A wet cable drips on a plastic encoder box at the head of a winch boom; this part goes between the box and the steel cheek behind it, and keeps the water off their joint. Measure from the sheave's axis, x across the boom toward its underside, which is the lower side, and y up along it, which is 27° off plumb. The box is 100 mm in x by 58 mm in y, centred at (-13, -5), with a 2.5 mm floor. M4 screws hold it to the cheek at (-36, -20) and (22, -25). Two encoder posts at (±25, 0) have M3 studs 6 mm long that must find their thread here; the cheek has 4.5 mm holes behind them for the studs' ends. A 15 mm coupling turns on the axis. Three screw heads, 9.5 mm across and 2.75 mm high, stand on the cheek on a 46 mm circle at 30°, 150° and 270°. Outdoor use, 200 a year.

Water runs down the cheek toward the box's upper edge, so a lip stands along that edge. The part is 3 mm S235, cut by laser, bent once and powder coated.

The thickness comes from the cheek's screw heads. They are 2.75 mm high and disappear in three 11 mm holes, so the plate lies flat on the cheek and the box flat on the plate. The same 3 mm give the posts' M3 studs six turns of thread, after 2.5 mm of box floor.

The lip rises 18 mm from the cheek and stands 3 mm clear of the box, which can therefore be lifted straight off. Plate and lip are 88 mm wide, and the box overhangs them at its upper end only. The lip slopes down toward +x and sheds the water it gathers at x = 40, 3 mm past the box. If it stopped at x = 30, 7 mm short of the box's end, that water would run off behind the box's corner and wet the joint. A 20 mm hole clears the turning coupling by 2.5 mm all round, and two 4.5 mm holes pass the box's own screws.

CAD program (CadQuery, mm):

```python
"""Encoder hood. Lies between cheek and box, and sheds the water that the cable brings up."""

import math
import cadquery as cq

SHEET_T = 3
CLEAR = {1.6: 1.8, 2: 2.4, 2.5: 2.9, 3: 3.4, 4: 4.5, 5: 5.5, 6: 6.6, 8: 9, 10: 11}  # clearance holes
HOUSING_PCD = 46
ENCODER_BOX, ENCODER_BOX_AT = (100, 58, 52), (-13, -5)
HOOD_X, HOOD_LIP = (-48, 40), 18  # the lower end sheds its water 3 mm past the box
ENCODER_BOX_SCREWS = [(-36, -20), (22, -25)]
ENCODER_POSTS = [(-25, 0), (25, 0)]
CENTRE = ((0, 0),)


def polar(radius, angles):
    return [(radius * math.cos(math.radians(a)), radius * math.sin(math.radians(a))) for a in angles]


HOUSING_SCREWS = polar(HOUSING_PCD / 2, (30, 150, 270))
HOOD_Y = (ENCODER_BOX_AT[1] - ENCODER_BOX[1] / 2, ENCODER_BOX_AT[1] + ENCODER_BOX[1] / 2)
HOOD_HOLES = [(20, CENTRE), (11, HOUSING_SCREWS), (CLEAR[4], ENCODER_BOX_SCREWS)]

hood = (
    cq.Workplane("YZ", origin=(HOOD_X[0], 0, 0))
    .moveTo(HOOD_Y[0], 0)
    .lineTo(HOOD_Y[1], 0)
    .tangentArcPoint((HOOD_Y[1] + 2 * SHEET_T, 2 * SHEET_T), relative=False)
    .lineTo(HOOD_Y[1] + 2 * SHEET_T, HOOD_LIP)
    .lineTo(HOOD_Y[1] + SHEET_T, HOOD_LIP)
    .lineTo(HOOD_Y[1] + SHEET_T, 2 * SHEET_T)
    .tangentArcPoint((HOOD_Y[1], SHEET_T), relative=False)
    .lineTo(HOOD_Y[0], SHEET_T)
    .close()
    .extrude(HOOD_X[1] - HOOD_X[0])
)
for d, places in [*HOOD_HOLES, (3, ENCODER_POSTS)]:
    hood = hood.cut(cq.Workplane("XY").pushPoints(places).circle(d / 2).extrude(SHEET_T))

result = hood
```
